Each cylinder of a three-cylinder pump has a rod between crank and crosshead, with centres 150 mm apart. The crankpin is 65 mm in diameter and 44 mm wide between its webs, of which the R5 fillets leave 34 mm straight; bought half shells of 69 mm outside diameter, 33 mm wide, with locating tangs, run on it. A separate cap closes this end with two M10 screws 43.5 mm either side of the pin's axis and two 4 mm dowels. At the other end a 32 mm pin runs in a bush of 36 mm outside diameter and 30 mm length, in a crosshead pocket 32 mm wide and 58 mm high, whose floor is 26 mm from the pin. The rod pushes with 27.1 kN, pulls lightly, and swings 13.5 degrees each way at 800 rpm. Oil arrives only as splash. 1,200 a year.

At 1,200 a year and mostly in compression, the rod is cast in ductile iron. The shank is an I-section 22 mm deep, 27 mm wide at the big end and 24 mm at the small one. Its smallest area is about 390 mm2, for 70 MPa.

The big end is cut flat through the pin's axis. It is 43.6 mm wide, which leaves 0.4 mm of side play, and 110 mm over the ears that carry the M10 threads. It is bored to 69 mm with the cap bolted on, so the two stay a pair. Its 3 mm chamfers clear the crankpin's fillets, which a sharp edge would ride on. A notch takes the shell's tang.

The small end is 48 mm across and 30 mm wide, 2 mm clear of the pocket's floor. Two 6 mm holes at its sides, away from the push, open in 11 mm funnels to catch oil for the bush.

The part in OpenSCAD (millimetres):

```openscad
// Connecting rod.

$fn = 96;
eps = 0.01;

M10 = [10, 1.5, 8.5];
STOCK = 3;
ROD_L = 150;
CRANKPIN_W = 44;
BIG_END_D = 69;
BIG_END_R = 44.5;
BIG_END_W = CRANKPIN_W - 0.4;
BIG_END_CHAMFER = 3;
SMALL_END_D = 36;
SMALL_END_R = 24;
SMALL_END_W = 30;
OIL_HOLE = 6;
OIL_FUNNEL = 11;
ROD_BOLT = 43.5;
ROD_EAR = 30;
EAR_W = 110;
ROD_THREAD = 25;
CAP_DOWELS = [[-ROD_BOLT, 13], [ROD_BOLT, -13]];
CAP_DOWEL_D = 4;
CAP_DOWEL_DEPTH = 6.5;
// notch for the tang that keeps a shell from turning
TANG_R = 33;
TANG_D = 6;
TANG_L = 4;

ROD_BOLTS = [[-ROD_BOLT, 0], [ROD_BOLT, 0]];

function arc(c, r, a0, a1, n) = [
    for (i = [0:n])
        let (a = a0 + (a1 - a0) * i / n)
            c + r * [cos(a), sin(a)]
];

// A convex outline that narrows as it rises; it starts eps below z = 0.
module drafted(h, taper) {
    hull() {
        translate([0, 0, -eps]) linear_extrude(eps) children();
        translate([0, 0, h - eps])
            linear_extrude(eps) offset(delta = -h * tan(taper)) children();
    }
}

// Two circles and their tangents: r0 at the origin, r1 along -x.
module egg(r0, r1, apart) {
    hull() {
        circle(r0);
        translate([-apart, 0]) circle(r1);
    }
}

// Outline of the big end, drawn in by d. The inner corners, where the
// ears meet the round, have a radius of eps + d.
function big_end_outline(ear, d) =
    let (
        r = BIG_END_R + 1,
        y = EAR_W / 2,
        corner = 3,
        meet = sqrt(pow(r + eps, 2) - pow(ear + eps, 2)),
        lean = atan2(meet, ear + eps)
    )
    concat(
        [[STOCK, -y + d], [STOCK, y - d]],
        arc([-ear + corner, y - corner], corner - d, 90, 180, 24),
        arc([-ear - eps, meet], eps + d, 0, -lean, 8),
        arc([0, 0], r - d, 180 - lean + 2, 180 + lean - 2, 48),
        arc([-ear - eps, -meet], eps + d, lean, 0, 8),
        arc([-ear + corner, -y + corner], corner - d, 180, 270, 24)
    );

// Half of a big end, on the -x side of its joint, above its parting.
module big_end(ear) {
    h = BIG_END_W / 2;
    bottom = big_end_outline(ear, 0);
    top = big_end_outline(ear, h * tan(1.5));
    n = len(bottom);
    polyhedron(
        points = concat(
            [for (p = bottom) [p[0], p[1], -eps]],
            [for (p = top) [p[0], p[1], h]]
        ),
        faces = concat(
            [[for (i = [0:n - 1]) i]],
            [[for (i = [n - 1:-1:0]) n + i]],
            [for (i = [0:n - 1]) let (j = (i + 1) % n) [i, n + i, n + j, j]]
        )
    );
}

module web() {
    difference() {
        drafted(11, 3)
            polygon([[-36, 13.5], [-ROD_L + 18, 12], [-ROD_L + 18, -12], [-36, -13.5]]);
        // pocket
        translate([-57, 0, 11]) mirror([0, 0, 1]) drafted(6, 15) egg(7.5, 6.5, 56);
    }
}

module rod_casting() {
    for (side = [0, 1]) mirror([0, 0, side]) {
        big_end(ROD_EAR);
        web();
        translate([-ROD_L, 0, 0]) drafted(SMALL_END_W / 2, 1.5) circle(SMALL_END_R);
    }
}

// bored with the cap bolted on; the chamfers clear the crankpin's fillets
BIG_END_BORE = [
    [0, -30],
    [BIG_END_D / 2 + BIG_END_CHAMFER, -30],
    [BIG_END_D / 2 + BIG_END_CHAMFER, -BIG_END_W / 2],
    [BIG_END_D / 2, -BIG_END_W / 2 + BIG_END_CHAMFER],
    [BIG_END_D / 2, BIG_END_W / 2 - BIG_END_CHAMFER],
    [BIG_END_D / 2 + BIG_END_CHAMFER, BIG_END_W / 2],
    [BIG_END_D / 2 + BIG_END_CHAMFER, 30],
    [0, 30]
];

module bore() {
    rotate_extrude($fn = 180) polygon(BIG_END_BORE);
}

module beyond_joint() {
    translate([0, -EAR_W, -30]) cube([10, 2 * EAR_W, 60]);
}

// Holes into the joint face, at [y, z] points.
module joint_holes(points, d, depth) {
    for (p = points)
        translate([eps, p[0], p[1]])
            rotate([0, -90, 0]) cylinder(h = depth + eps, d = d);
}

module oil_hole() {
    cylinder(h = 10, d = OIL_HOLE);
    translate([0, 0, -eps])
        cylinder(h = OIL_FUNNEL / 2 + eps, r1 = OIL_FUNNEL / 2 + eps, r2 = 0);
}

module rod() {
    difference() {
        rod_casting();
        beyond_joint();
        bore();

        // small end bore
        translate([-ROD_L, 0, 0])
            cylinder(h = SMALL_END_W + 2, d = SMALL_END_D, center = true);

        // joint face: bolts, tang notch and dowels
        joint_holes(ROD_BOLTS, M10[0], ROD_THREAD);
        joint_holes(ROD_BOLTS, M10[2], ROD_EAR + 2);
        joint_holes([[-TANG_R, 0]], TANG_D, TANG_L);
        joint_holes(CAP_DOWELS, CAP_DOWEL_D + 0.03, CAP_DOWEL_DEPTH);

        // oil holes whose funnels catch the splash
        for (side = [-1, 1])
            translate([-ROD_L, side * SMALL_END_R, 0])
                rotate([side * 90, 0, 0]) oil_hole();
    }
}

rod();
```
